A radial fan in an air purifier blows outward, and this duct turns the air up into a ring-shaped outlet. Datum: fan axis, z from the floor, rear +y.

- Foot on a bulkhead at z = 309.5, with 2.9 mm screws at (±102.1, ±102.1).
- Fan wheel: 228 mm across, z = 316 to 397; air leaves it between z = 330 and 394.
- Top at z = 402: it carries the outlet guide with motor and lid, about 2.5 kg, screwed from above at (±129.7, ±129.7). The outlet's outer wall there is a rounded square of 166.5 mm half width.
- Shell round it: 176.2 mm inside half width at the top.
- Handle feet reach in to x = ±146.5 up to z = 322, handle pockets to x = ±157 up to z = 350, and a sensor's holder to y = 157 up to z = 347.
- Cables up to 4 mm thick pass the top at y = 0 on both sides.
- Pressure about 160 Pa. UL 94 V-0.
- 30,000 a year.

Handles and sensor crowd the lower half, while the outlet above needs the full width. So the duct stays at 140 to 141.5 mm inside half width up to z = 352, then flares to 166 mm at z = 392. Its outer face passes the handle feet with about 3.5 mm to spare, and the wheel's rim still has 26 mm of room for the air to gather.

Because the duct only widens upward, the core leaves from above and no slide is needed. The wall is about 2.5 mm of V0 ABS; 160 Pa hardly loads it, and the weight of 2.5 kg runs down the walls.

A foot flange turns inward to 130 mm, where the four lower screws can be driven from above before the fan goes in. A top flange, 175.8 mm in half width, centres in the shell. Bosses hang 6.5 mm below it for the guide's screws. Two notches, 16 mm wide and open to the rim, let cables be laid in from the side, so no plug has to pass.

The model, in FreeCAD:

```python
"""Fan duct."""

import math
import FreeCAD as App
import Part
from FreeCAD import Vector

WALL = 2.5
DRAFT, LONG_DRAFT = 1, 0.6
BOSS, PILOT, CLEAR = 6.2, 2.3, 3.3  # for 2.9 thread-forming screws
SIDES = (1, -1)  # left, right
BODY = (120, 47)
FOOT = (87, 34)
HALF, SHELL_WALL = 180, 3.2
RIM = 461
BULKHEAD = 307
DUCT = [(140, BULKHEAD + WALL), (141.5, 352), (166, 392), (166.5, 402)]  # inside half widths and heights
DUCT_TOP, DUCT_FOOT_HALF, DUCT_SCREW_HALF = DUCT[-1][1], 135, 170.5


def slope(degrees):
    return math.tan(math.radians(degrees))


def polar(length, degrees, z=0):
    return Vector(length * math.cos(math.radians(degrees)), length * math.sin(math.radians(degrees)), z)


def skin(z):
    """Half width of the body at a height."""
    return HALF - (RIM - z) * slope(LONG_DRAFT)


def arcs(family):
    """The plan's arcs from +x round: centre, radius less the half width, first angle, sweep."""
    past, corner = family
    turn, found = math.degrees(math.atan2(corner, corner + past)), []
    for way in range(0, 360, 90):
        found.append((polar(-past, way), past, way - turn, 2 * turn))
        found.append((polar(corner * math.sqrt(2), way + 45), past - math.hypot(corner + past, corner), way + turn, 90 - 2 * turn))
    return found


def plan(half, z, family=BODY):
    """The plan as a wire at a height."""
    edges = []
    for centre, more, start, sweep in arcs(family):
        points = [centre + polar(half + more, a, z) for a in (start, start + sweep / 2, start + sweep)]
        edges.append(Part.Arc(*points).toShape())
    return Part.Wire(edges)


def corners(half, family=BODY):
    """The middles of the plan's corner arcs."""
    return [centre + polar(half + more, start + sweep / 2) for centre, more, start, sweep in arcs(family)[1::2]]


def tiers(rows, family=BODY):
    """A solid through plans; a row is (half width, height)."""
    return Part.makeLoft([plan(half, z, family) for half, z in rows], True, True)


def oblong(x0, x1, y0, y1, z):
    """A rectangle between its sides."""
    return Part.makePolygon([Vector(x0, y0, z), Vector(x1, y0, z), Vector(x1, y1, z), Vector(x0, y1, z), Vector(x0, y0, z)])


def cones(places, root, tip, d=BOSS, draft=LONG_DRAFT):
    """Bosses or cored pockets, d across at the tip."""
    foot = d / 2 + abs(tip - root) * slope(draft)
    return [Part.makeCone(foot, d / 2, abs(tip - root), at + Vector(0, 0, root), Vector(0, 0, tip - root)) for at in places]


def drill(places, start, end, d=PILOT):
    return [Part.makeCylinder(d / 2, end - start, at + Vector(0, 0, start)) for at in places]


def cored(places, mouth, floor, d=PILOT):
    """Holes left by tapered pins, d across at the mouth."""
    return cones(places, mouth, floor, d - 2 * abs(floor - mouth) * slope(LONG_DRAFT))


DUCT_FEET, DUCT_SCREWS = corners(DUCT_FOOT_HALF, FOOT), corners(DUCT_SCREW_HALF)


def cable_notches(low, high, inner):
    less, notches = (high - low) * slope(DRAFT), []
    for s in SIDES:
        x0, x1 = sorted((s * inner, s * 200))
        bottom = oblong(x0 + less, x1 - less, -8 + less, 8 - less, low)
        notches.append(Part.makeLoft([bottom, oblong(x0, x1, -8, 8, high)], True, True))
    return notches


foot, flange = DUCT[0][1], skin(DUCT_TOP) - SHELL_WALL - 0.4
duct = tiers([(half + WALL + 0.3 * (k in (1, 2)), z - 0.8 * (k in (1, 2))) for k, (half, z) in enumerate(DUCT)], FOOT)
duct = duct.fuse(tiers([(flange, DUCT_TOP - WALL), (flange, DUCT_TOP)])).removeSplitter()
duct = duct.cut(tiers([(DUCT[0][0], foot + WALL), *DUCT[1:]], FOOT))
duct = duct.cut(tiers([(DUCT_FOOT_HALF - 5, foot), (DUCT_FOOT_HALF - 5, foot + WALL)], FOOT))
duct = duct.cut(drill(DUCT_FEET, foot, foot + WALL, CLEAR))
duct = duct.fuse(cones(DUCT_SCREWS, DUCT_TOP - 1, DUCT_TOP - 9)).removeSplitter()
duct = duct.cut(cored(DUCT_SCREWS, DUCT_TOP, DUCT_TOP - 9))
duct = duct.cut(cable_notches(DUCT_TOP - WALL, DUCT_TOP, DUCT[-1][0] + WALL + 0.3))

result = duct.removeSplitter()
Part.show(result)
```
